A robot's camera mast, 0.4 kg with its head 170 mm above the pivot, has to tilt by hand, stay where it is put, and stop by itself at about 70° forward and 30° back from upright. Design the foot that joins it to a rail on the deck. From the pivot axis (X forward, Y up, Z right), the rail's top lies at Y -37; it is 24 wide about Z -8 and has M5 threads at X 19 and X 35. The mast is 20 mm square, fills Z -10 to 10 and reaches 22 below the pivot, and an M8 knob from the right draws it against a friction washer 1 mm thick. It works outdoors, and we build 100 a year.

One knob squeezes the mast from one side, so a single ear is enough. It stands at Z 11, just beyond the washer, and is 6 mm thick. An 8 mm base runs from it over the rail and takes both M5 screws. Ear and base are one piece of 6061-T6, milled from three sides.

One pin gives both stops. A hole for a 6 mm dowel lies 20 mm from the pivot, 20° below the forward line. The mast's side meets the pin when its axis is asin((10 + 3) / 20) = 40.5° away from it. The upper part therefore stops 69.5° forward, and the part below the pivot stops it 29.5° back.

The mast's weight gives at most 0.4 × 9.81 × 0.17 = 0.67 N m. With 15 mm of lever at the pin that is 44 N, which is little for the dowel. The pivot hole is 8.2 mm, so the stud slides through and pulls the mast up to the ear.

CAD program (CadQuery, mm):

```python
"""Mast foot. The mast's pivot is the origin."""

import math
import cadquery as cq

HULL_TOP = 172
GASKET_GAP = 1
DECK_T = 8
DECK_Z = HULL_TOP + GASKET_GAP
DECK_TOP = DECK_Z + DECK_T
RAIL_X = -78
RAIL_H = 17
MAST_AT = (-86, 275, 235)
MAST_W = 20
FOOT_T, FOOT_EAR, FOOT_SCREWS = 8, 6, (240, 256)
MAST_STOP_D, MAST_STOP_R, MAST_STOP_ANGLE = 6, 20, -20
CLEAR = {2: 2.4, 2.5: 2.9, 3: 3.4, 4: 4.5, 5: 5.5, 6: 6.6, 8: 9}


def polar(r, angle, centre=(0, 0)):
    return (centre[0] + r * math.cos(math.radians(angle)), centre[1] + r * math.sin(math.radians(angle)))


base, ear = DECK_TOP + RAIL_H - MAST_AT[2], MAST_W / 2 + 1

foot = (
    cq.Workplane("XY", origin=(0, 0, ear))
    .polyline([(10, base), (42, base), (42, base + FOOT_T), (14, 15), (-18, 6)])
    .close()
    .extrude(FOOT_EAR)
    .edges("|Z and >Y")
    .fillet(12)
    .edges("|Z and <X")
    .fillet(11)
    .faces(">Z")
    .workplane(origin=(0, 0, 0))
    .hole(8.2)
    .pushPoints([polar(MAST_STOP_R, MAST_STOP_ANGLE)])
    .hole(MAST_STOP_D - 0.02)
)

plate = cq.Workplane("XY").box(32, FOOT_T, ear + 16, centered=False).translate((10, base, -16))

screws = (
    cq.Workplane("ZX", origin=(0, base, 0))
    .pushPoints([(MAST_AT[0] - RAIL_X, MAST_AT[1] - y) for y in FOOT_SCREWS])
    .circle(CLEAR[5] / 2)
    .extrude(FOOT_T)
)

result = foot.union(plate).cut(screws)
```
